- Closes the pulley chamber of a belt drive and carries the shaft's outer bearing.
- Datum: shaft axis and the housing's side face, depth counted into the housing.
- Housing: 36 mm bore; M3 threads 13 mm either side of the axis along the beam and 18.5 mm above and below; a 3 mm pin stands 3 mm out, 21 mm from the axis on the side away from the beam.
- Housing face: 46 mm high, from 24 mm behind the axis to 38 mm ahead, where the beam begins.
- Bearing: 8 x 19 x 6 mm, at depth 0 to 6 mm. It must never be preloaded endways.
- Two 4.5 mm screwdriver paths run along the beam direction at depth 5 mm, 13 mm above and below the axis, and must stay clear.
- Radial load 155 N; shaft speed 625 rpm. Light dust.
- 400 needed each year.

The bearing seat has to be true to the 36 mm bore, so spigot and seat are milled in one set-up from 6061-T6, then black anodised.

The plate is 46 x 46 x 3 mm. Its spigot is 35.96 mm in diameter, which centres it with 0.04 mm of play, and 6 mm long. The 19 mm seat is 6.1 mm deep, leaving the bearing 0.1 mm of end play. A 16 mm relief behind it keeps the floor off the turning inner ring and leaves 2 mm of metal.

A full round spigot would block the screwdriver paths. Two flats 21.5 mm apart clear them and leave 1.25 mm of wall beside the bearing. They start 2.5 mm from the joint face, so a full-diameter band remains to centre the cover. Countersunk M3 screws keep the outside flush, and a 3.05 mm hole over the pin fixes which way the flats face.

The model, in build123d:

```python
"""Bearing cover. Its joint face is z = 0; the spigot with the bearing seat stands on it."""

from collections import namedtuple
from build123d import *

Bearing = namedtuple("Bearing", "bore inner_ring outer_ring outside width")  # the rings' facing diameters lie between bore and outside
CLEARANCE = {3: 3.4, 4: 4.5, 5: 5.5}
COUNTERSINK_M3 = 6.8  # ISO 10642
EDGE, LEAD_IN, CORNER = 0.5, 0.3, 1
FIT = 0.04
DOWEL_SLIP = 3.05
BEAM_W = 42
PORT_Z = 13
BLOCK_H = 46
BLOCK_NOSE = -24
CHAMBER_D = 36
REGISTER_D = 16
COVER_T, COVER_END, COVER_LIP, COVER_RELIEF = 3, 22, 15, 1
COVER_SCREWS = (26, 37)
COVER_DOWEL_Y = -21
SPIGOT_FLATS, SPIGOT_ROOT = 2 * PORT_Z - CLEARANCE[4], 2.5  # flats let the screwdriver past the cover's spigot
DRIVE_BEARING = Bearing(8, 11.5, 12, 19, 6)
END_PLAY = 0.1  # under the cover, so that it never preloads the bearings
UP = (Align.CENTER, Align.CENTER, Align.MIN)
DOWN = (Align.CENTER, Align.CENTER, Align.MAX)
Z = Vector(0, 0, 1)


def corners(a, b):
    """The four corners of a centred a x b pattern, in order round it."""
    return [(-a / 2, -b / 2), (a / 2, -b / 2), (a / 2, b / 2), (-a / 2, b / 2)]


def facing(way, *points):
    """A place at each point, with its z axis along way."""
    return [Plane(point, z_dir=way).location for point in points]


def lead_in(d):
    """Chamfers the mouth of a hole at each current place."""
    Cone(d / 2, d / 2 + LEAD_IN, LEAD_IN, align=DOWN, mode=Mode.SUBTRACT)


def bore(d, depth, chamfered=False):
    """A flat-bottomed hole under each current place."""
    Cylinder(d / 2, depth, align=DOWN, mode=Mode.SUBTRACT)
    if chamfered:
        lead_in(d)


def end_edges(part, axis):
    """The outlines of the two faces that end a part along an axis."""
    ends = part.faces().filter_by(axis).sort_by(axis)
    return ends[0].outer_wire().edges() + ends[-1].outer_wire().edges()


spigot = BEAM_W / 2 - COVER_LIP
with BuildPart() as cover:
    with BuildSketch():
        with Locations((0, (BLOCK_NOSE + COVER_END) / 2)):
            RectangleRounded(BLOCK_H, COVER_END - BLOCK_NOSE, CORNER)
    extrude(amount=-COVER_T)
    chamfer(end_edges(cover.part, Axis.Z), EDGE)
    Cylinder((CHAMBER_D - FIT) / 2, spigot, align=UP)
    chamfer(cover.edges().group_by(Axis.Z)[-1], EDGE)
    with Locations(*[(side * (SPIGOT_FLATS + CHAMBER_D) / 2, 0, SPIGOT_ROOT) for side in (-1, 1)]):
        Box(CHAMBER_D, CHAMBER_D, spigot, align=UP, mode=Mode.SUBTRACT)
    with Locations((0, 0, spigot)):
        bore(DRIVE_BEARING.outside, DRIVE_BEARING.width + END_PLAY, chamfered=True)
        bore(REGISTER_D, DRIVE_BEARING.width + COVER_RELIEF)
    with Locations(*facing(-Z, *[(x, y, -COVER_T) for y, x in corners(*COVER_SCREWS)])):
        CounterSinkHole(CLEARANCE[3] / 2, COUNTERSINK_M3 / 2, COVER_T, 90)
    with Locations((0, COVER_DOWEL_Y, 0)):
        bore(DOWEL_SLIP, COVER_T, chamfered=True)

result = cover.part
```
